I need the ground runner for the landing gear of a 26.5 kg spraying drone. It lies level, fore and aft, and there is one on each side, so 10,000 a year.

Two leg fittings hold it, 140 mm apart and centred on its length. Each is a sleeve with a 20.2 mm bore, 44 mm long, with an M3 cross bolt through its middle. The sleeves keep the runner 3 mm off hard ground; on soil or stones it takes the load itself. To keep the drone from tipping it should reach at least 220 mm each way from its middle, within 600 mm overall. Worst case is a 3 g landing where one end hits a stone with a leg's share, 195 N. The ends are closed with stock plugs for 20 mm tube. Mud, spray, scratches.

The fittings call for a straight round piece 20 mm across, and stock plugs suit plain tube. So the skid is 6063-T6 tube, sawn to length and drilled.

I make it 500 mm long, which reaches 250 mm each way and leaves 158 mm free beyond each fitting. A stone under the end then gives 195 N x 158 mm = 31 N m. With a 1.5 mm wall the section modulus is 375 mm³, so the stress is 82 MPa, about half of yield.

The two 3.4 mm holes, 180 mm from the ends, run across the tube, near the middle of its depth, where upward bending stresses it least. I leave the surface bare: the ground would scratch any coating, and aluminium does well enough without one.

The model, in CadQuery:

```python
"""Skid, drawn upright: it runs down the z axis from one end at z = 0, so its middle is at z = -250. The bolt holes run along x."""

import cadquery as cq

CLEAR = {3: 3.4, 4: 4.5, 5: 5.5}  # ISO 273 clearance holes
LEG_D = 20
LEG_WALL = 1.5
LEG_Y = 70
SKID_L = 500
SIDES = (1, -1)

SKID_HOLES = [(0, -(SKID_L / 2 + s * LEG_Y)) for s in SIDES]

tube = cq.Workplane("XY").circle(LEG_D / 2).circle(LEG_D / 2 - LEG_WALL).extrude(-SKID_L)
holes = cq.Workplane("YZ").pushPoints(SKID_HOLES).circle(CLEAR[3] / 2).extrude(LEG_D, both=True)

result = tube.cut(holes)
```
